Each track of the 40 t trencher hangs on two short arms, and this is that arm. Measure from the outer face of the chassis leg, which is 250 mm square tube with 12 mm walls. A 30 mm thick bolting pad, 560 mm long and 400 mm high, has its inner face 220 mm out. The arm joins the two, and its axis is level.

The track's centre line is 530 mm out from the leg. On uneven ground two diagonal corners can carry the whole machine, so take 200 kN upward at that line. The pad's bolts stand 175 mm and more either side of the arm's axis and need room for a socket. It works 400 m down, and both ends will be closed by their neighbours. Four a year.

The load is mostly bending: 200 kN × 0.53 m = 106 kN m at the leg. A cold-formed 250 × 250 × 12 tube has a section modulus of about 790 cm³, so it sees some 134 MPa, well inside S355. It is also the leg's own size, so its side walls line up with those of the leg and the force passes from wall to wall.

The half width of 125 mm leaves 50 mm to the nearest bolts' centres, enough for a socket.

The piece is a square saw cut, 220 mm long, welded at both ends and painted afterwards. The leg's corners are round, to about 36 mm, so the arm's side walls end 9 mm short of it on their inside and 36 mm on their outside. That groove must be filled with weld through the whole wall, on a backing strip inside the tube. A built-up box of plates would need four long seams for the same section.

Once welded, the tube would be a sealed chamber at 4 MPa. One 60 mm hole, half-way along one wall, lets the sea in. Fitted with that wall down, it also drains on deck.

The model, in build123d:

```python
"""Track stub. The leg's outer face is z = 0, z runs out to the pad, and x is up: the wall with the hole lies down."""

import math
from collections import namedtuple
from build123d import *

Section = namedtuple("Section", "type w h wall r", defaults=(0,))
Bar = namedtuple("Bar", "section length start end", defaults=(0, 0))  # start, end: mitres
SHS250, SHS200, SHS150, SHS100 = (Section("box", w, w, wall, 2 * wall) for w, wall in ((250, 12), (200, 10), (150, 10), (100, 12)))  # EN 10219, though its corners are rounder than drawn: about 3 x wall at 12 mm
FLOOD_D = 60  # hollows flood freely
LEFT = Vector(-1, 0, 0)
AFT = Vector(0, 1, 0)


def sin(degrees):
    return math.sin(math.radians(degrees))


def cos(degrees):
    return math.cos(math.radians(degrees))


def spaced(count, step, centre=0):
    return [centre + (k - (count - 1) / 2) * step for k in range(count)]


WIDTH = 5200
SHOE_W = 800
TRACK_X = (WIDTH - SHOE_W) / 2
GIRDER_W = 480
INNER_T = 40
BEAM = SHS250.w
LEG_X = 1545
OUTSIDE_X = LEG_X + BEAM / 2
PAD_T = 30
TRACK_STUB = Bar(SHS250, TRACK_X - GIRDER_W / 2 - INNER_T - PAD_T - OUTSIDE_X)


def holes(d, points, plane=Plane.XY, depth=None):
    """Holes of one size at points of a plane: right through, or flat-bottomed to a depth under it."""
    with Locations(*[plane.location * Pos(*p) for p in points]):
        Hole(d / 2, depth)


def length_of(bar):
    """A length of stock section along z, with its mitres."""
    kind, w, h, wall, r = bar.section
    with BuildSketch(mode=Mode.PRIVATE) as section:
        if kind == "box":
            RectangleRounded(w, h, r)
            RectangleRounded(w - 2 * wall, h - 2 * wall, r - wall, mode=Mode.SUBTRACT)
        elif kind == "rect":
            Rectangle(w, h)
        elif kind == "channel":
            Rectangle(w, h, align=(Align.CENTER, Align.MIN))
            with Locations((0, wall)):
                Rectangle(w - 2 * wall, h, align=(Align.CENTER, Align.MIN), mode=Mode.SUBTRACT)
        else:
            Circle(w / 2)
            if kind == "tube":
                Circle(w / 2 - wall, mode=Mode.SUBTRACT)
    extrude(Pos(0, 0, -w) * section.sketch, bar.length + 2 * w)
    split(bisect_by=Plane((0, 0, 0), z_dir=(-sin(bar.start), 0, cos(bar.start))), keep=Keep.TOP)
    split(bisect_by=Plane((0, 0, bar.length), z_dir=(-sin(bar.end), 0, cos(bar.end))), keep=Keep.BOTTOM)


bar = TRACK_STUB
count = 1

with BuildPart() as part:
    length_of(bar)
    holes(FLOOD_D, [(0, -z) for z in spaced(count, bar.length / count, bar.length / 2)], Plane((-bar.section.w / 2, 0, 0), AFT, LEFT), bar.section.wall + 1)

result = part.part
```
